A dark panel fills a gap in the left flank of a delivery robot's nose. It carries a fisheye camera, and a 77 GHz radar looks out through it.

Datum: x from mid-plane, y rearward, z up from the ground. The nose is 3 mm thick. Its outer face is bowed to a radius of 1,400 mm in plan and lies at x 256.5 at the camera. Its gap has a bottom edge at z 402 and a front edge that slopes from y −183 there to y −217 at z 530, with an 18 mm corner radius. The next shell begins at y −115, and the lid's edge passes at z 497. Behind the panel, a bulkhead's edge reaches x 251 at y −125, the side frame's flange x 252 at y −123, and the front corner of the cargo tub's rim x 251.5 at y −146, z 486 to 489. Sponge seals on the deck and the tub press on the panel's inner face between z 479 and 489, and below them a sponge tape fills the joint at its rear edge.

The camera barrel is 14 mm across, at y −152, z 465, square to the skin. The radar's face, 50 high and 44 wide, stands at x 222, y −170, z 425. Outdoors, IP55. 150 a year.

The panel has to follow a bowed skin, lap behind its neighbour and hold a camera square to the curve. Printing in PA12 gives all three in one piece with no tool, and unfilled nylon has no metal or carbon to block the radar. The loss through the wall is still to be tested. The lower front corner of the radar's face, about an eighth of it, lies behind the nose and the lap, so the test needs a panel bonded into its nose.

The outer face is flush with the nose, with a 0.3 mm gap along the cut edge. A lap reaches 5 mm behind the nose at the front and the bottom, which gives the adhesive a face to hold and seal on. The top ends at z 494, 3 mm below the lid, and the rear edge at y −116; there is nothing to bond to on those sides.

Total thickness is 5 mm: 3 to match the shell and 2 for the lap. That leaves under 2 mm to the bulkhead's edge, 0.7 mm to the frame's flange and only 0.26 mm to the corner of the tub's rim, so it cannot grow at all. A printed wall can stray by as much as that last gap. Before the tub goes in, the side of its rim must lose 0.5 mm at that corner, tapering to nothing 10 mm further back. The camera's seat is 14.1 mm.

The part in CadQuery (millimetres):

```python
"""Left window."""

import math
import cadquery as cq

HALF_W = 258
WALL = 3
SEAM = 1
BOND = 0.05
SEAM_Y = -115
CROWN_Z = 571
NOSE_BOW, NOSE_BOW_Y, FACE_Y = 1400, -75, -342
YOKE_Y = -217
YOKE_KNEE_Z = 530
SIDE_WINDOW_Y, SIDE_WINDOW_Z = (-207, -183), (402, 494)
INLAY_T, INLAY_GAP, INLAY_LAP = 5, 0.3, 5
RIB_X = 202


def nose_x(y):
    return HALF_W + math.sqrt(NOSE_BOW**2 - (y - NOSE_BOW_Y) ** 2) - math.sqrt(NOSE_BOW**2 - (SEAM_Y - NOSE_BOW_Y) ** 2)


SIDE_CAMERA = (-152, 465)
CAMERA_D = 14
SEAT_PLAY = 0.1


def nose_body(inset):
    """The bowed flank of the nose, as a full cylinder."""
    return (
        cq.Workplane("XY", origin=(nose_x(NOSE_BOW_Y) - NOSE_BOW, NOSE_BOW_Y, 0))
        .circle(NOSE_BOW - inset)
        .extrude(CROWN_Z)
    )


def flank_opening(by):
    """The opening in the flank, grown by a margin and extruded along x."""
    return (
        cq.Workplane("YZ", origin=(RIB_X, 0, 0))
        .polyline([
            (YOKE_Y, YOKE_KNEE_Z),
            (SIDE_WINDOW_Y[1], SIDE_WINDOW_Z[0]),
            (SEAM_Y + 30, SIDE_WINDOW_Z[0]),
            (SEAM_Y + 30, YOKE_KNEE_Z),
        ])
        .close()
        .offset2D(by, "intersection")
        .extrude(HALF_W + 1 - RIB_X)
        .faces("<Z")
        .edges("<Y")
        .fillet(18 + by)
    )


def make_left_window():
    # A window that is flush with the skin, with a lap to bond behind the shell.
    back = flank_opening(INLAY_LAP).intersect(nose_body(WALL + BOND))
    window = (
        flank_opening(-INLAY_GAP)
        .intersect(nose_body(0))
        .union(back)
        .cut(nose_body(INLAY_T))
    )

    block = (
        cq.Workplane("XY")
        .box(HALF_W + 1, SEAM_Y - SEAM - FACE_Y, SIDE_WINDOW_Z[1], centered=False)
        .translate((0, FACE_Y, 0))
    )

    y, z = SIDE_CAMERA
    lean = (y - NOSE_BOW_Y) / NOSE_BOW
    on_flank = cq.Plane(origin=(nose_x(y), y, z), xDir=(0, 0, 1), normal=(math.sqrt(1 - lean**2), lean, 0))
    seat = cq.Workplane(on_flank).circle((CAMERA_D + SEAT_PLAY) / 2).extrude(2 * INLAY_T, both=True)

    return window.intersect(block).cut(seat)


result = make_left_window()
```
